Each of the two front castors of a wheeled cleaner tank needs a leg that joins it to the tank, 6,000 legs a year. Measured from the tank's axis and the floor, the castor's M10 stem stands at 248 mm with its swivel head seated at 100 mm height, 33 mm wide at the seat and 38 mm wide from 3 mm below it, its fork turns just below 91 mm height and reaches 26 mm from the stem, and the tank's rounded lower edge has a radius of 181 mm at 103 mm height. The wheel carries 280 N and can trail 28 mm further out than the stem; a gusset 26 mm wide will stand on the leg with its toe at 225 mm, and the floor is often wet.

With the wheel trailing outward, 280 N acts 51 mm beyond the gusset's toe. A flat 3 mm plate, 68 mm wide there, would see 280 x 51 / (68 x 3² / 6) = 140 MPa. A skirt turned down to 11 mm overall depth raises the section modulus to about 190 mm³ and brings this to 75 MPa.

The leg is therefore pressed from 3 mm DC01: one blank, its skirt wiped down in a die, with a 3 mm inside radius at the bend. The skirt ends at 92 mm height, 1.2 mm above the turning fork. A deeper one would be struck.

In plan the leg tapers from about 105 mm at the tank, which gives a long weld, to a nose centred on the stem. Inside, the nose is 42 mm across and clears the swivel head by 2 mm; the bend leaves a flat 36 mm across for the head's 33 mm seat. The stem hole is 10.5 mm. The root is trimmed to the tank's 181 mm radius after pressing. Once welded, the leg is painted with the tank, inside the skirt too, as bare DC01 would rust over a wet floor.

The model, in build123d:

```python
"""Castor leg."""

from math import radians, sin, sqrt, tan
from build123d import *

TANK_R = 190
KNUCKLE = 70
TANK_LOW = 58
LOW_CROWN = 900
KNEE_Z = TANK_LOW + LOW_CROWN - sqrt((LOW_CROWN - KNUCKLE) ** 2 - (TANK_R - KNUCKLE) ** 2)
CASTOR_R = 248
CASTOR_H = 100
STEM_HOLE = 10.5
LEG_T, LEG_NOSE, LEG_SPREAD, LEG_SKIRT, LEG_ROOT = 3, 24, 20, 11, 140
LEG_Z = CASTOR_H + LEG_T
UP = (Align.CENTER, Align.CENTER, Align.MIN)


def knuckle_at(side, low=LEG_Z, high=KNEE_Z):
    """Three points (out, z) up the tank's lower knuckle, in a plane so far beside its axis."""
    return [(sqrt((TANK_R - KNUCKLE + sqrt(KNUCKLE**2 - (KNEE_Z - z) ** 2)) ** 2 - side**2), z) for z in (low, (low + high) / 2, high)]


def leg_form():
    tip = CASTOR_R + LEG_NOSE / sin(radians(LEG_SPREAD))
    half = (tip - LEG_ROOT) * tan(radians(LEG_SPREAD))
    with BuildPart() as form:
        with BuildSketch(Plane.XY.offset(LEG_Z)) as plan:
            Polygon((LEG_ROOT, -half), (tip, 0), (LEG_ROOT, half), align=None)
            fillet(plan.vertices().sort_by(Axis.X)[-1], LEG_NOSE)
        extrude(amount=-LEG_SKIRT)
        fillet(form.edges().group_by(Axis.Z)[-1].sort_by(Axis.X)[1:], 2 * LEG_T)
    return form.part


with BuildPart() as leg:
    add(leg_form())
    offset(amount=-LEG_T, openings=[leg.faces().sort_by(Axis.Z)[0], leg.faces().sort_by(Axis.X)[0]])
    Cylinder(knuckle_at(0)[0][0], 2 * LEG_Z, align=UP, mode=Mode.SUBTRACT)
    with Locations((CASTOR_R, 0, LEG_Z)):
        Hole(STEM_HOLE / 2)

result = leg.part
```
